- Joins a lawn edger's frame to its removable upper handle; 30,000 a year.
- Datum: upper frame bolt on each side.
- Frame: two upright plates, inner faces 220 mm apart. Each has two M8 bolts 80 mm apart, on a line leaning back 24 degrees, with the datum bolt on top.
- Upper handle: two hollow saddles of 11 mm radius bear from outside. Their axes are 217 mm apart and lean back 7 degrees. An M8 carriage bolt holds each, 29 mm behind and 103 mm above the datum, with its head on the inside.
- The saddles need straight contact for 40 mm below that bolt and 15 mm above it.
- Load: 150 N down on the grip, 498 mm behind the datum.
- Outdoors, with engine vibration.

The saddles call for a 22 mm round, and the frame plates want something flat, so one tube does both. It is S355, 22 x 1.5 mm, bent to a U, its ends pressed flat, drilled and powder coated.

Each flat is 112 mm long and takes both frame bolts. Pressed, it is 3 mm thick and about 34 mm wide, with the width in the plane of bending. At the upper bolt hole each leg carries 37 N m on 559 mm³, or 67 MPa. Just above, the round tube sees 78 MPa.

The legs bend 17 degrees between the two leans, and the crossbar ties them together. All bends have a 44 mm radius, twice the diameter. The 9 mm square holes hold the carriage bolts' necks. They lie at mid-depth of the tube, where bending stress is low.

CAD program (CadQuery, mm):

```python
"""Lower handle.

x runs across from the machine's middle plane, y to the rear and z up from the ground; pairs are y, z.
The datum, the upper frame bolt on each side, is at EAR_BOLT.
"""

import math
import cadquery as cq

PLATE = 3
FRAME_X = 113
WALL_X = FRAME_X - PLATE
TUBE_HOLE = 8.5
NECK_HOLE = 9  # square, for the neck of a DIN 603 M8 carriage bolt
TUBE_D = 22
LOWER_WALL = 1.5
EAR_BOLT, EAR_PITCH = (81, 247), 80
EAR_LEAN = 24
LOWER_LEAN = 7
LOWER_X, LOWER_BEND, LOWER_FLAT = WALL_X - LOWER_WALL, 44, 112
LOWER_TOP = 114
KNOB_AT = 52


def polar(r, angle, origin=(0, 0)):
    return origin[0] + r * math.cos(math.radians(angle)), origin[1] + r * math.sin(math.radians(angle))


EAR_BOLTS = [EAR_BOLT, polar(-EAR_PITCH, 90 - EAR_LEAN, EAR_BOLT)]
LOWER_KNEE = polar(56, 90 - EAR_LEAN, EAR_BOLT)
KNOB_BOLT = polar(KNOB_AT, 90 - LOWER_LEAN, LOWER_KNEE)
LOWER_PATH = [(-LOWER_X, *polar(-16, 90 - EAR_LEAN, EAR_BOLTS[1])), (-LOWER_X, *LOWER_KNEE), (-LOWER_X, *polar(LOWER_TOP, 90 - LOWER_LEAN, LOWER_KNEE))]
LOWER_PATH += [(-x, y, z) for x, y, z in LOWER_PATH[::-1]]


def centre_line(path, radius):
    points = [cq.Vector(*p) for p in path]
    edges, at = [], points[0]
    for a, b, c in zip(points, points[1:], points[2:]):
        back, on = (a - b).normalized(), (c - b).normalized()
        setback = radius / math.tan(back.getAngle(on) / 2)
        p, q = b + back * setback, b + on * setback
        edges += [cq.Edge.makeLine(at, p), cq.Edge.makeTangentArc(p, b - a, q)]
        at = q
    edges.append(cq.Edge.makeLine(at, points[-1]))
    return cq.Wire.assembleEdges(edges)


def bent(path, radius, d, wall):
    """Tube along a path."""
    direction = cq.Vector(*path[1]) - cq.Vector(*path[0])
    return (
        cq.Workplane(cq.Plane(origin=path[0], xDir=(1, 0, 0), normal=direction))
        .circle(d / 2)
        .circle(d / 2 - wall)
        .sweep(centre_line(path, radius))
    )


def pressed_width(d, wall):
    return math.pi * (d - wall) / 2 + wall


def pressed_end(d, wall, length):
    """A tube's end pressed flat, along z from its tip, and the run back to round."""
    outer, inner = [
        cq.Workplane("XY")
        .workplane(offset=length)
        .slot2D(pressed_width(d, wall) - inset, 2 * wall - inset)
        .workplane(offset=1.2 * d)
        .slot2D(d + 0.4 - inset, d - 0.3 - inset)
        .loft()
        for inset in (0, 2 * wall - 0.1)
    ]
    flat = cq.Workplane("XY").slot2D(pressed_width(d, wall), 2 * wall).extrude(length)
    return flat.union(outer).cut(inner)


run = LOWER_FLAT + 1.2 * TUBE_D
start = polar(run, 90 - EAR_LEAN, LOWER_PATH[0][1:])
handle = bent([(-LOWER_X, *start), *LOWER_PATH[1:-1], (LOWER_X, *start)], LOWER_BEND, TUBE_D, LOWER_WALL)

ear = (
    pressed_end(TUBE_D, LOWER_WALL, LOWER_FLAT)
    .rotate((0, 0, 0), (0, 0, 1), 90)
    .rotate((0, 0, 0), (1, 0, 0), -EAR_LEAN)
)
for p in (LOWER_PATH[0], LOWER_PATH[-1]):
    handle = handle.union(ear.translate(p))

ear_holes = cq.Workplane("YZ").pushPoints(EAR_BOLTS).circle(TUBE_HOLE / 2).extrude(LOWER_X + TUBE_D, both=True)
neck_holes = cq.Workplane("XY").box(2 * (LOWER_X + TUBE_D), NECK_HOLE, NECK_HOLE).translate((0, *KNOB_BOLT))
handle = handle.cut(ear_holes).cut(neck_holes)

result = handle
```
